In a tow tractor's gearbox, this shaft carries the drive wheel on one end and a bevel gear on the other. Positions are measured from the wheel's middle plane toward the gear. The wheel hub seats at −26 mm, with a 60 mm spigot bore and five M12 bolts on a 95 mm circle. The housing begins at −6. A lip seal for a 50 mm shaft runs from −5 to 3. Taper roller bearings sit at 8 to 27 (bore 40) and 62 to 80 (bore 35), the second against a 1 mm shim. The gear has a 34 mm bore from 80.5 to 114, two keys 10 mm wide, and an M12 end bolt with a washer that clamps it. Peak torque is 400 N m, reversing; the wheel load is 6 kN. The gearbox runs in oil, and 200 are built a year.

Everything but the wheel goes on from the gear's end, so the diameters fall in that direction: 50 for the seal, 40 and 35 for the bearings, 34 for the gear. Between the bearings a waist of 39.5 mm lets the larger cone slide past.

The wheel sits almost over the first bearing. With 6 kN at 17.5 mm from that bearing's middle, the 40 mm seat bends at 17 MPa. The gear's end is loaded harder: 400 N m gives about 62 MPa of shear at the 34 mm seat, less its two keyways. I use heat-treated 42CrMo4, turned in one piece with a 120 × 14 mm flange that is tapped for the wheel bolts.

Bearing seats are 0.02 mm over size. The gear seat is 0.06 mm over, so friction carries the reversing torque and the keys back it up. Seats and seal track are ground. The shaft ends at 113 mm, 1 mm inside the gear, so the washer clamps the gear and not the shaft.

The model, in FreeCAD:

```python
"""Wheel shaft."""

import math
import FreeCAD as App
import Part
from FreeCAD import Vector

SIDES = (-1, 1)


def sin(degrees):
    return math.sin(math.radians(degrees))


def cos(degrees):
    return math.cos(math.radians(degrees))


def polar(radius, angle):
    return radius * cos(angle), radius * sin(angle)


def circle(diameter, count, first=0):
    return [polar(diameter / 2, first + 360 * k / count) for k in range(count)]


PITCH = {3: 0.5, 4: 0.7, 5: 0.8, 6: 1, 8: 1.25, 10: 1.5, 12: 1.75, 16: 2, 20: 2.5}
B32008, B32007 = (40, 68, 19, 19, 14.5), (35, 62, 18, 18, 14)  # ISO 355: bore, outside, width in all, width of the cone, of the cup
WHEEL_SEAL = (50, 72, 8)
WEB_X = -26
FLANGE_D = 120
FLANGE_T = 14
WHEEL_SPIGOT = 60
WHEEL_BOLTS = circle(95, 5)
OUTER_X = 8
INNER_X = 80
CROWN_HUB = 34
WASHER_X = INNER_X + CROWN_HUB
CROWN_BORE = 34
CROWN_TIGHT = 0.06
SHAFT_END, SHAFT_WAIST = WASHER_X - 1, 39.5
CROWN_SHIM = 0.5
PRELOAD_SHIM = 1
SHOULDER_X = INNER_X - B32007[3] - PRELOAD_SHIM
KEYS = {10: (3, 3, 14), 19: (6, 6, 20), 20: (6, 6, 22), 25: (8, 7, 22), 34: (10, 8, 32)}  # DIN 6885 by shaft: width, height, length
CROWN_KEY_X = SHAFT_END - KEYS[CROWN_BORE][2] / 2
KEY_DEPTH = {3: (1.8, 1.4), 6: (3.5, 2.8), 8: (4, 3.3), 10: (5, 3.3)}  # in shaft and hub
SEAT = 0.02  # the wheel's spigot is this much under size on the radius, so that the hub slides on
TIGHT = 0.04
WHEEL_SHAFT = [(0, WEB_X - 10), (WHEEL_SPIGOT / 2 - SEAT, WEB_X - 10, 1), (WHEEL_SPIGOT / 2 - SEAT, WEB_X), (FLANGE_D / 2, WEB_X, 1), (FLANGE_D / 2, WEB_X + FLANGE_T, 1),
               (WHEEL_SEAL[0] / 2 + 2, WEB_X + FLANGE_T), (WHEEL_SEAL[0] / 2, WEB_X + FLANGE_T + 2), (WHEEL_SEAL[0] / 2, OUTER_X, 1), ((B32008[0] + TIGHT / 2) / 2, OUTER_X),
               ((B32008[0] + TIGHT / 2) / 2, OUTER_X + B32008[3] + 2), (SHAFT_WAIST / 2, OUTER_X + B32008[3] + 4), (SHAFT_WAIST / 2, SHOULDER_X), ((B32007[0] + TIGHT / 2) / 2, SHOULDER_X),
               ((B32007[0] + TIGHT / 2) / 2, INNER_X - 1), ((CROWN_BORE + CROWN_TIGHT) / 2, INNER_X + CROWN_SHIM), ((CROWN_BORE + CROWN_TIGHT) / 2, SHAFT_END, 1), (0, SHAFT_END)]


def chamfered(section):
    """A turned section with its chamfers as corners of their own."""
    corners = []
    for before, corner, after in zip(section[-1:] + section, section, section[1:] + section[:1]):
        p = Vector(corner[0], 0, corner[1])
        if len(corner) == 2:
            corners.append(p)
            continue
        for other in (before, after):
            corners.append(p + (Vector(other[0], 0, other[1]) - p).normalize() * corner[2])
    return corners


def turn(section):
    corners = chamfered(section)
    face = Part.Face(Part.makePolygon(corners + corners[:1]))
    return face.revolve(Vector(0, 0, 0), Vector(0, 0, 1), 360)


def drill(body, diameter, z0, z1, spots=((0, 0),)):
    for x, y in spots:
        body = body.cut(Part.makeCylinder(diameter / 2, abs(z1 - z0), Vector(x, y, min(z0, z1))))
    return body


def tap(body, size, mouth, end, spots=((0, 0),)):
    """Blind threads; the core hole goes two and a half pitches further."""
    body = drill(body, size, mouth, end, spots)
    return drill(body, round(size - PITCH[size], 1), mouth, end + math.copysign(2.5 * PITCH[size], end - mouth), spots)


def key_seat(body, shaft, middle, side=1, run_out=0):
    """A keyway on the +x or -x side of a shaft; run_out lengthens it upward."""
    width, _, length = KEYS[shaft]
    x = side * (shaft / 2 - KEY_DEPTH[width][0])
    r = width / 2
    low = middle - length / 2 + r
    high = middle + length / 2 + run_out - r
    seat = Part.Wire([
        Part.LineSegment(Vector(x, r, low), Vector(x, r, high)).toShape(),
        Part.Arc(Vector(x, r, high), Vector(x, 0, high + r), Vector(x, -r, high)).toShape(),
        Part.LineSegment(Vector(x, -r, high), Vector(x, -r, low)).toShape(),
        Part.Arc(Vector(x, -r, low), Vector(x, 0, low - r), Vector(x, r, low)).toShape(),
    ])
    return body.cut(Part.Face(seat).extrude(Vector(side * shaft, 0, 0)))


shaft = turn(WHEEL_SHAFT)
shaft = drill(shaft, 12, WEB_X, WEB_X + FLANGE_T, WHEEL_BOLTS)
shaft = tap(shaft, 12, SHAFT_END, SHAFT_END - 24)
for s in SIDES:
    shaft = key_seat(shaft, CROWN_BORE, CROWN_KEY_X, s, run_out=6)

result = shaft
Part.show(result)
```
